- Hot plate that presses on the caps of 32 sample tubes, while an optical head above reads each tube through it.
- Datum: plate centre; mm.
- Tubes: 8 × 4 at 9 pitch, flat caps Ø7, light through the middle of each cap.
- Four shoulder screws with M3 threads 4 long, at x ±38, y ±18, carry the plate from above. A spring Ø7 round each pushes it down.
- A foil heater of 30 W is bonded on top.
- Stop screws bear on the top at x ±41.5, y 0, if the plate is pushed up too far.
- The surrounding skirt leaves an opening of 85 × 47.
- Load: 98 N in all. Temperature 105 °C, even across the plate; stray light must be low.
- 3,600 a year.

Even heat and a flat face against 32 caps point to aluminium. The plate is milled from 6061-T6 and anodised black, so that light scattered in one hole isn't passed on to the next.

Each light hole is 4.5 mm. On a 7 mm cap this leaves a ring 1.25 mm wide to press on, and 4.5 mm of metal between holes to spread the heat. The plate is 4 mm thick, which is just what the shoulder screws' threads need. More would only slow the warm-up: at about 35 g it holds 31 J/K, and 30 W takes it from 25 to 105 °C in some 83 s, losses left out.

The outline of 83 × 45 mm leaves 1 mm to the skirt all round, so the plate can float and settle on the caps. It also reaches halfway under the two stop screws. Corners are rounded to 3 mm, and the four M3 threads go right through.

The model, in OpenSCAD:

```openscad
// Lid plate.

$fn = 96;

PITCH = 9;  // 0.2 mL strips of eight, at the 9 mm pitch of SBS ware
COLUMNS = 8;
ROWS = 4;
LID_PLATE = [83, 45, 4];
LID_R = 3;
LIGHT_D = 4.5;
POSTS = [76, 36];
POST_D = 3;
eps = 0.01;

module rounded_rectangle(size, r) {
    offset(r) square([size[0] - 2 * r, size[1] - 2 * r], center = true);
}

module drill(d, depth) {
    translate([0, 0, -eps]) cylinder(d = d, h = depth + 2 * eps);
}

difference() {
    linear_extrude(LID_PLATE[2]) rounded_rectangle(LID_PLATE, LID_R);

    for (i = [0 : COLUMNS - 1], j = [0 : ROWS - 1])
        translate([(i - (COLUMNS - 1) / 2) * PITCH, (j - (ROWS - 1) / 2) * PITCH, 0])
            drill(LIGHT_D, LID_PLATE[2]);

    for (a = [-1, 1], b = [-1, 1])
        translate([a * POSTS[0] / 2, b * POSTS[1] / 2, 0])
            drill(POST_D, LID_PLATE[2]);
}
```
